A robot arm's power, signal and air lines plug in at the back of its base, and this panel holds their sockets. The base's rear face has an opening 190 mm wide and 72 high, with M5 threads around it on 208 × 88, all on one centre. To be fitted are a power connector (flange 113 × 45, cut-out 82 × 36, M4 screws on 103 × 32), an M50 signal socket with a 58 mm rim and a 55 mm lock nut, and five M16 fittings with 24 mm rims and 19 mm nuts: two air unions, a key switch and two small sockets. Plugs are pulled by hand, in an indoor workshop at IP40. Annual quantity is 300.

Seven fittings have to share an opening of 190 × 72 mm with their nuts inside it, so the layout decides everything. The power connector and the M50 socket stand side by side, with 10.5 mm between flange and rim. The five M16 fittings form a row above them at 25 mm pitch, which leaves 1 mm between rims and about 3 mm between the nuts' corners. The M50 socket's height follows from its nut, whose corners reach 31.8 mm from the axis. With the hole 6 mm below the plate's centre, the opening's lower edge is only 30 mm away, so a nut that stops with a corner down hits the base by 1.8 mm and keeps the plate from lying flat. The hole therefore sits 2 mm below the centre, where the nut clears the edge by 2.2 mm at any angle, and the nearest M16 nut by 2.8 mm.

The plate is 3 mm DC01, 224 × 106, laser-cut and powder coated. The laser makes the odd cut-outs at no extra cost, and 3 mm gives the four M4 threads of the power connector just over four turns. Round holes are 0.5 mm over thread size. The plate overlaps the opening by 17 mm all round and lies flat on the base without a gasket, which IP40 allows.

The part in build123d (millimetres):

```python
"""Connector plate; the origin is the opening's centre, +y points down on the base, and z = 0 lies against it."""

import math
from collections import namedtuple
from build123d import *

PITCH = {4: 0.7, 5: 0.8, 6: 1, 8: 1.25, 10: 1.5, 12: 1.75, 14: 2, 16: 2, 20: 2.5}
CLEAR = {4: 4.5, 5: 5.5, 6: 6.6, 8: 9, 10: 11, 12: 13.5, 14: 15.5, 16: 17.5, 20: 22}
TAP_DRILL = {4: 3.3, 5: 4.2, 6: 5, 8: 6.8, 10: 8.5, 12: 10.2, 14: 12, 16: 14, 20: 17.5}
PANEL = 3
PANEL_SIZE = (224, 106)
PANEL_SCREWS = (208, 88)
POWER_PORT = (-38, 14)
POWER_CUT_OUT = (82, 36)
POWER_SCREWS = (103, 32)
SIGNAL_PORT, SOCKET, PORT = (58, 2), 50, 16  # high enough for the M50 nut's corners to clear the opening's lower edge
RESCUE_PORT, *AIR_PORTS, KEY_PORT, BACKUP_PORT = PORTS = [(y, -23) for y in range(-80, 21, 25)]
WAYS = {"+X": (1, 0, 0), "-X": (-1, 0, 0), "+Y": (0, 1, 0), "-Y": (0, -1, 0), "+Z": (0, 0, 1), "-Z": (0, 0, -1)}


def facing(way, x=0, y=0, z=0):
    """A plane through a point that looks along an axis."""
    return Plane((x, y, z), (0, 1, 0) if "X" in way else (1, 0, 0), WAYS[way])


def corners(size, centre=(0, 0)):
    return sorted({(centre[0] + sx * size[0] / 2, centre[1] + sy * size[1] / 2) for sx in (1, -1) for sy in (1, -1)})


def outline(points):
    """A face in XY through corners (x, y) or (x, y, radius)."""
    edges, marks = [], []
    for k, p in enumerate(points):
        here, before, after = (Vector(*q[:2]) for q in (p, points[k - 1], points[(k + 1) % len(points)]))
        if len(p) == 2:
            marks.append((here, None, here))
            continue
        u, v = (before - here).normalized(), (after - here).normalized()
        half = math.radians(u.get_angle(v)) / 2
        marks.append((here + u * (p[2] / math.tan(half)), here + (u + v).normalized() * (p[2] / math.sin(half) - p[2]), here + v * (p[2] / math.tan(half))))
    for (start, middle, end), following in zip(marks, marks[1:] + marks[:1]):
        edges += [Edge.make_three_point_arc(start, middle, end)] if middle is not None else []
        edges += [Edge.make_line(end, following[0])] if (end - following[0]).length > 1e-6 else []
    face = Face(Wire(edges))
    return face if face.normal_at().Z > 0 else -face


def revolved(points, plane=Plane.XY):
    """A half section of corners (radius, height[, corner radius]) turned about the plane's normal."""
    return plane.location * Solid.revolve(Plane.XZ * outline(points), 360, Axis.Z)


Cut = namedtuple("Cut", "kind name plane at d depth more")
CUTS = []


def cut(kind, name, plane, at, d, depth, tool, **more):
    CUTS.append(Cut(kind, name, plane, list(at), d, depth, more))
    add([plane.location * Pos(x, y) * tool for x, y in at], mode=Mode.SUBTRACT)


def tap(name, plane, at, m, depth, through=False, above=0):
    """Threads; a blind one is drilled two pitches deeper."""
    core, floor = TAP_DRILL[m] / 2, depth + 2 * PITCH[m]
    end = [(0, -depth)] if through else [(0, -floor - core * 0.364), (core, -floor), (core, -depth)]
    cut("tap", name, plane, at, m, depth, revolved([*end, (m / 2, -depth), (m / 2, above), (0, above)]), through=through, above=above)


def connector_plate_blank():
    with BuildSketch() as blank:
        RectangleRounded(*PANEL_SIZE, 8)
        with Locations(POWER_PORT):
            RectangleRounded(*POWER_CUT_OUT, 2, mode=Mode.SUBTRACT)
        for at, d in ((corners(PANEL_SCREWS), CLEAR[5]), ([SIGNAL_PORT], SOCKET + 0.5), (PORTS, PORT + 0.5)):
            with Locations(*at):
                Circle(d / 2, mode=Mode.SUBTRACT)
    return blank.sketch.face()


with BuildPart() as part:
    extrude(connector_plate_blank(), PANEL, dir=(0, 0, 1))
    tap("power socket threads", facing("+Z", z=PANEL), corners(POWER_SCREWS, POWER_PORT), 4, PANEL, through=True)

result = part.part
```
